A loose cover plate hangs behind the skirt of a lifting platform and slides up when it lands on a stop. Two of these collars guide each plate and keep it close to the skirt.

- The plate is coated aluminium, 3.04 mm thick and about 0.1 kg. Its vertical slots are 6.8 wide and 28.1 long, with round ends.
- It must slide at least 22 mm, freely and without grease, and must not tip off or rattle widely.
- Each collar sits on an M3 stud, 10 mm long from the skirt. The stud has a weld flange at its root, 4.5 across and 0.8 thick. An M3 nut, 2.4 high, goes on top and is tightened fully.
- Paper dust is present.
- Quantity: 600 a year.

The nut has to clamp something solid while the plate stays loose, so the collar is a shouldered sleeve. Brass C360 runs dry on the coated plate and turns quickly from bar, complete with its 3.1 bore.

The neck is 6 across. In the 28.1 slot this gives 22.1 of travel, with 0.4 on each side. It is 2.64 long and stands on the stud's 0.8 flange, so the plate has 3.44 of room for its 3.04: 0.2 play on each face.

A 14 mm head overlaps the slot by 3.6 on both sides and holds the plate back. The head is 1.56 thick, which makes the collar 4.2 long. With flange and nut that comes to 7.4, well within the 10 mm stud. Edges are broken by 0.2 so that they don't scrape the coating.

The model, in build123d:

```python
"""Apron collar. Guides an apron's slot, and keeps the apron against its skirt.."""

from build123d import *

LINK = 3.04
LEAD_IN = 0.4
APRON_PLAY = 0.2
APRON_COLLAR_D = 6
WELD_FLANGE = 0.8


def outline(plane, corners):
    """A closed sketch through corners (u, v) or (u, v, radius)."""
    with BuildSketch(plane) as sketch:
        Polygon(*[c[:2] for c in corners], align=None)
        for u, v, radius in (c for c in corners if len(c) == 3):
            fillet(sketch.vertices().sort_by_distance((u, v, 0))[0], radius)
    return sketch.sketch


def turned(corners, mode=Mode.ADD):
    """A solid of revolution about Z through corners (radius, z)."""
    revolve(outline(Plane.XZ, corners), Axis.Z, mode=mode)


def chamfered(d, z0, z1, edge=LEAD_IN):
    """Corners of a cylinder whose two edges are broken."""
    return [(d / 2 - edge, z0), (d / 2, z0 + edge), (d / 2, z1 - edge), (d / 2 - edge, z1)]


APRON_COLLAR_Z = (LINK + 2 * APRON_PLAY - WELD_FLANGE, 4.2)

neck, top = APRON_COLLAR_Z
with BuildPart() as part:
    turned([*chamfered(APRON_COLLAR_D, 0, neck, 0.2)[:2], (APRON_COLLAR_D / 2, neck), *chamfered(14, neck, top, 0.2), (1.55, top), (1.55, 0)])

result = part.part
```
